- Carries the roller by which a sliding cam raises and lowers a wafer lift. The pin stands still; the roller's outer ring turns.
- Datum: the back face of the lift's plate, 6 mm thick, with an M6 thread right through it. Distances run backward from there.
- Roller: a 625 ball bearing, 5 x 16 x 5 mm, inner ring 8.5 mm across, centred at 25.5 mm.
- Cam: between 21.5 and 29.5 mm, with a closed slot 16.2 mm high round the roller.
- Plate and cam are in place first. The pin, with its roller on, is put in through the slot from behind and tightened from the gap between them.
- Load across the roller if the lift jams: 240 N upward and 90 N sideways, together 256 N.
- Cleanroom, 20 to 25 °C. Yearly need: 60.

Everything on this pin must pass a 16.2 mm slot, so its collar is 12 mm across. Flats, 10 mm apart, lie in front of the cam, where a spanner reaches them. It is turned from free-cutting 303 stainless.

The roller overhangs the collar's clamped face by 23.9 mm, which makes 256 x 23.9 = 6100 N mm. The stud's 4.6 mm relief alone would see about 640 MPa and yield. The collar must therefore stay pressed against its washer and carry the bending there; the tightening is to be tested. At the bearing seat the lever is only 2.5 mm, and the stress 52 MPa.

The washer, 1.6 mm thick, also takes up the 1.3 mm relief, so the plate's whole 6 mm carries thread.

The seat is ground to 4.994 mm, a sliding fit for an inner ring that stands still. A 6.5 mm shoulder, 0.5 mm long, touches only that ring and keeps the collar off the turning one. A clip in a groove holds the bearing.

The part in build123d (millimetres):

```python
"""Roller pin. z runs backward from the collar's clamped face, which lies a washer's 1.6 mm behind the plate's back face."""

from build123d import *

UP = Vector(0, 0, 1)
BOTH = (-1, 1)
CUT = Mode.SUBTRACT
PITCH = {2: 0.4, 2.5: 0.45, 3: 0.5, 4: 0.7, 5: 0.8, 6: 1, 10: 1}
WASHER = {3: (3.2, 7, 0.5), 4: (4.3, 9, 0.8), 5: (5.3, 10, 1), 6: (6.4, 12, 1.6)}
BEARING = {685: (5, 6.9, 11, 5), 625: (5, 8.5, 16, 5)}  # bore, inner ring, outside, width
CLIP_GROOVE = 0.75
BEARING_SEAT, RING_SHOULDER, CLIP_ROOT = 4.994, 6.5, 4  # the seat is ground to 5 g5: the inner rings stand still, and slide on by hand
GUIDE_H = 10
RELIEF = 1.3
STUD_WASHER_T = WASHER[6][2]  # takes the relief of an M6 stud, so that its whole wall carries thread
PAD_Z = 32
CHANNEL_AT = Vector(0, -15, PAD_Z)
CAM_STROKE = 30
BAR_T = 6
LIFT_PLATE_AT, LIFT_PLATE = Vector(0, CHANNEL_AT.Y + BAR_T + GUIDE_H, 52), (210, 6, 106)
SOLE_AT = Vector(44, 32.5, PAD_Z)
SOLE_T = 8
TABLE_AT = SOLE_AT + (-CAM_STROKE / 2, 0, SOLE_T + GUIDE_H)
TABLE_T = 6
CAM_AT = TABLE_AT + UP * TABLE_T
CAM_LOW = 8
ROLLER_R, ROLLER_W, ROLLER_PIN_D = BEARING[625][2] / 2, BEARING[625][3], 12
ROLLER_AT = Vector(SOLE_AT.X, SOLE_AT.Y, CAM_AT.Z + CAM_LOW + ROLLER_R)
ROLLER_PIN_AT = Vector(ROLLER_AT.X, LIFT_PLATE_AT.Y + LIFT_PLATE[1], ROLLER_AT.Z)
ROLLER_STUD, ROLLER_FLATS = LIFT_PLATE[1] + STUD_WASHER_T, (10, (4, 12))  # flats: across, from and to


def block(xs, ys, zs, mode=Mode.ADD):
    with Locations((min(xs), min(ys), min(zs))):
        Box(abs(xs[1] - xs[0]), abs(ys[1] - ys[0]), abs(zs[1] - zs[0]), align=Align.MIN, mode=mode)


def span(size, middle=0):
    return middle - size / 2, middle + size / 2


def outline(corners, plane=Plane.XY):
    """A sketch through corners (u, v) or (u, v, radius)."""
    clockwise = sum(a[0] * b[1] - a[1] * b[0] for a, b in zip(corners, corners[1:] + corners[:1])) < 0
    with BuildSketch(plane) as sketch:
        Polygon(*[c[:2] for c in (corners[::-1] if clockwise else corners)], align=None)
        for u, v, radius in (c for c in corners if len(c) > 2):
            fillet(sketch.vertices().sort_by_distance((u, v, 0))[0], radius)
    return sketch.sketch


def turned(profile, mode=Mode.ADD):
    revolve(outline(profile, Plane.XZ), Axis.Z, mode=mode)


def pin_profile(collar_d, collar, journal, tip, stock):
    """Collar, a shoulder for the inner ring, a 5 mm bearing seat with its grinding stock, and the groove of a DIN 6799 clip 4."""
    clip, shoulder, seat, root = collar + journal, RING_SHOULDER / 2, BEARING_SEAT / 2 + stock, CLIP_ROOT / 2
    return [(collar_d / 2, 0), (collar_d / 2, collar - 0.5), (shoulder, collar - 0.5), (shoulder, collar), (seat, collar), (seat, clip),
            (root, clip), (root, clip + CLIP_GROOVE), (seat, clip + CLIP_GROOVE), (seat, clip + tip - 0.3), (seat - 0.3, clip + tip), (0, clip + tip)]


def stud_profile(m, length):
    """A threaded stud under z = 0, with its relief."""
    root = m / 2 - 0.7 * PITCH[m]
    return [(0, -length), (root, -length), (m / 2, m / 2 - root - length), (m / 2, -RELIEF), (root, -RELIEF), (root, 0)]


def spanner_flats(flats, zs):
    for s in BOTH:
        block(span(2 * flats), (s * flats / 2, s * flats), zs, CUT)


def roller_pin_profile(stock=0):
    return stud_profile(6, ROLLER_STUD) + pin_profile(ROLLER_PIN_D, ROLLER_AT.Y - ROLLER_PIN_AT.Y - STUD_WASHER_T - ROLLER_W / 2, ROLLER_W, 2, stock)


with BuildPart() as pin:
    turned(roller_pin_profile())
    spanner_flats(*ROLLER_FLATS)

result = pin.part
```
